- Caps one end of a wound motor tooth, shapes the coil's end turns and holds the wire's ends. Every tooth has one at each end; only the rear ones carry terminals.
- Datum: the steel stack's end face; radii from the motor's axis.
- Twelve teeth stand side by side in a ring, each with its caps, round a 29.4 mm bore that must stay clear for the rotor.
- Tooth 4.6 mm wide, slot from radius 15.7 to 26 mm. Liners 0.2 mm thick lie on its flanks and stand 1.2 mm out of the stack.
- Locating hole in the steel: 1.4 mm, at radius 27.4 mm.
- Coil: 52 turns of 0.6 mm wire.
- Circuit board: rests on the caps at 10 mm height. Its holes are at radius 27.1 mm, 2.5 mm either side of the tooth's middle, for 0.8 x 7.5 mm pins soldered there.
- Housing bore 58.5 mm at the front end.
- Winding up to about 115 °C, then potted.
- 192,000 a year.

Soldering happens right beside the plastic, so I choose PPS with 40% glass, injection-moulded; it melts only near 280 °C. One shape serves both ends, so one tool makes all 192,000, and the front ones leave their pin holes empty.

A 1.5 mm base repeats the tooth's outline, cut back so the liners lap over it. On it a half-round saddle of 2.5 mm radius, flush with the liners, turns the wire without a sharp edge. The saddle is hollow underneath, which keeps its wall near 1 mm.

Cheeks hold the end turns: 5 mm high at the bore and 8.5 mm outside, where the board rests. The outer cheek is cut down in the middle to let the wire's ends through to two bosses, 7 mm high. Their holes are 0.85 mm, loose on the pins, which are set in epoxy because PPS would crack under a press fit. A 1.3 mm peg locates the cap.

The part in FreeCAD (millimetres):

```python
"""Tooth insulator."""

import math
import FreeCAD as App
import Part
from FreeCAD import Vector

FRONT_REGISTER = 58.5
TEETH = 12
TOOTH_W = 4.6
SHOE_BACK = 15.7
YOKE_AT = 26
SLOT_R = 0.4
PEG_D = 1.3
PEG_L = 2
PEG_AT = 27.4
LINER_T = 0.2
WALL, WALL_R, BASE_T = 1, 0.3, 1.5
INNER_CHEEK, OUTER_CHEEK = 5, 8.5  # the star board rests on the outer cheeks
PIN_D = 0.8
PIN_PLAY = 0.05
PIN_IN = 3
PIN_AT, PIN_SPAN, PIN_BOSS_D, PIN_BOSS_H = 27.1, 5, 2.6, 7
HALF_PITCH = 180 / TEETH
PINS = [(PIN_AT, side * PIN_SPAN / 2) for side in (-1, 1)]
SADDLE_R = TOOTH_W / 2 + LINER_T
COIL_FROM, COIL_TO = SHOE_BACK + LINER_T, YOKE_AT - LINER_T


def tan(degrees):
    return math.tan(math.radians(degrees))


def slot_edge(x, gap):
    """How far from a tooth's middle its half of the slot ends, gap short of the next segment."""
    return x * tan(HALF_PITCH) - gap


def rounded_block(length, width, radius, x, y):
    """Block as deep as the base, its top at z = 0, its upright edges rounded; x, y is its low corner."""
    block = Part.makeBox(length, width, BASE_T, Vector(x, y, -BASE_T))
    upright = [e for e in block.Edges if abs(e.Vertexes[0].Z - e.Vertexes[1].Z) > BASE_T / 2]
    return block.makeFillet(radius, upright)


def insulator_body():
    """Saddle between two cheeks, the outer with the terminals' bosses, on a base that repeats the tooth's outline; z = 0 is the top of that base."""
    foot, lean = FRONT_REGISTER / 2 - 0.5, tan(1)
    x = COIL_FROM - 0.5
    left, top, right = Vector(x, -SADDLE_R, 0), Vector(x, 0, SADDLE_R), Vector(x, SADDLE_R, 0)
    arch = Part.Wire([Part.Arc(left, top, right).toShape(), Part.LineSegment(right, left).toShape()])
    body = Part.Face(arch).extrude(Vector(COIL_TO - COIL_FROM + 1, 0, 0))

    roots = []
    for x, way, half, high in ((COIL_FROM, -1, slot_edge(COIL_FROM - WALL, 0.1), INNER_CHEEK), (COIL_TO, 1, slot_edge(COIL_TO, 0.2), OUTER_CHEEK)):
        thick = WALL + high * lean
        low = min(x, x + way * thick)
        draft = high * tan(0.5)
        cheek = Part.makeWedge(low, 0, -half, -half + draft, low + draft,
                               low + thick, high, half, half - draft, low + thick - draft)
        cheek.rotate(Vector(0, 0, 0), Vector(1, 0, 0), 90)
        body = body.fuse(cheek)
        roots.append(Part.makeBox(thick, 2 * half, BASE_T, Vector(low, -half, -BASE_T)))

    gap = PIN_SPAN + PIN_BOSS_D + WALL
    body = body.cut(Part.makeBox(4 * WALL, gap, OUTER_CHEEK, Vector(COIL_TO - 2 * WALL, -gap / 2, PIN_BOSS_H)))  # way for the coil's tails

    # the bosses start within the outer cheek
    outside = Part.makeBox(PIN_BOSS_D, foot, OUTER_CHEEK, Vector(COIL_TO + WALL / 2, -foot / 2, 0))
    bosses = [
        Part.makeCone(PIN_BOSS_D / 2, PIN_BOSS_D / 2 - PIN_BOSS_H * tan(0.5), PIN_BOSS_H, Vector(x, y, 0)).common(outside)
        for x, y in PINS
    ]

    half = slot_edge(COIL_TO, 0.2)
    base = Part.makeBox(foot, 2 * half, BASE_T, Vector(COIL_TO, -half, -BASE_T))
    base = base.common(Part.makeCylinder(foot, BASE_T, Vector(0, 0, -BASE_T)))
    tooth = Part.makeBox(YOKE_AT - SHOE_BACK, 2 * SADDLE_R, BASE_T, Vector(SHOE_BACK, -SADDLE_R, -BASE_T))
    base = base.multiFuse(roots + [tooth])
    for y in (TOOTH_W / 2, -TOOTH_W / 2 - YOKE_AT):
        base = base.cut(rounded_block(YOKE_AT - SHOE_BACK, YOKE_AT, SLOT_R, SHOE_BACK, y))  # rebates for the liners
    base = base.removeSplitter()

    body = body.multiFuse(bosses + [base]).removeSplitter()
    cheek_foot = COIL_TO + WALL + OUTER_CHEEK * lean
    edges = [
        e for e in body.Edges
        if abs(e.CenterOfMass.x - cheek_foot) < 0.01
        and abs(e.CenterOfMass.z) < 0.01
        and e.CenterOfMass.y > PIN_SPAN / 2
    ]
    return body.makeFillet(WALL_R, edges)


insulator = insulator_body()
insulator = insulator.makeFillet(WALL_R, [e for e in insulator.Edges if isinstance(e.Curve, Part.Ellipse)])

# cored from below
core_r = SADDLE_R - WALL
hollow = rounded_block(COIL_TO - COIL_FROM, 2 * core_r, WALL_R, COIL_FROM, -core_r)
bend = WALL_R * (1 - math.sqrt(0.5))
p1 = Vector(COIL_FROM, 0, 0)
p2 = Vector(COIL_FROM, core_r - WALL_R, 0)
p3 = Vector(COIL_FROM + WALL_R, core_r, 0)
p4 = Vector(COIL_TO - WALL_R, core_r, 0)
p5 = Vector(COIL_TO, core_r - WALL_R, 0)
p6 = Vector(COIL_TO, 0, 0)
profile = Part.Wire([
    Part.LineSegment(p1, p2).toShape(),
    Part.Arc(p2, Vector(COIL_FROM + bend, core_r - bend, 0), p3).toShape(),
    Part.LineSegment(p3, p4).toShape(),
    Part.Arc(p4, Vector(COIL_TO - bend, core_r - bend, 0), p5).toShape(),
    Part.LineSegment(p5, p6).toShape(),
    Part.LineSegment(p6, p1).toShape(),
])
vault = Part.Face(profile).revolve(Vector(0, 0, 0), Vector(1, 0, 0), 180)
insulator = insulator.cut(hollow.fuse(vault).removeSplitter())

for x, y in PINS:
    insulator = insulator.cut(Part.makeCylinder((PIN_D + PIN_PLAY) / 2, PIN_IN, Vector(x, y, PIN_BOSS_H - PIN_IN)))

peg_end = -BASE_T - PEG_L
peg = Part.makeCylinder(PEG_D / 2, PEG_L, Vector(PEG_AT, 0, peg_end))
peg = peg.makeChamfer(0.2, [e for e in peg.Edges if abs(e.CenterOfMass.z - peg_end) < 0.01])

result = insulator.fuse(peg).removeSplitter()
Part.show(result)
```
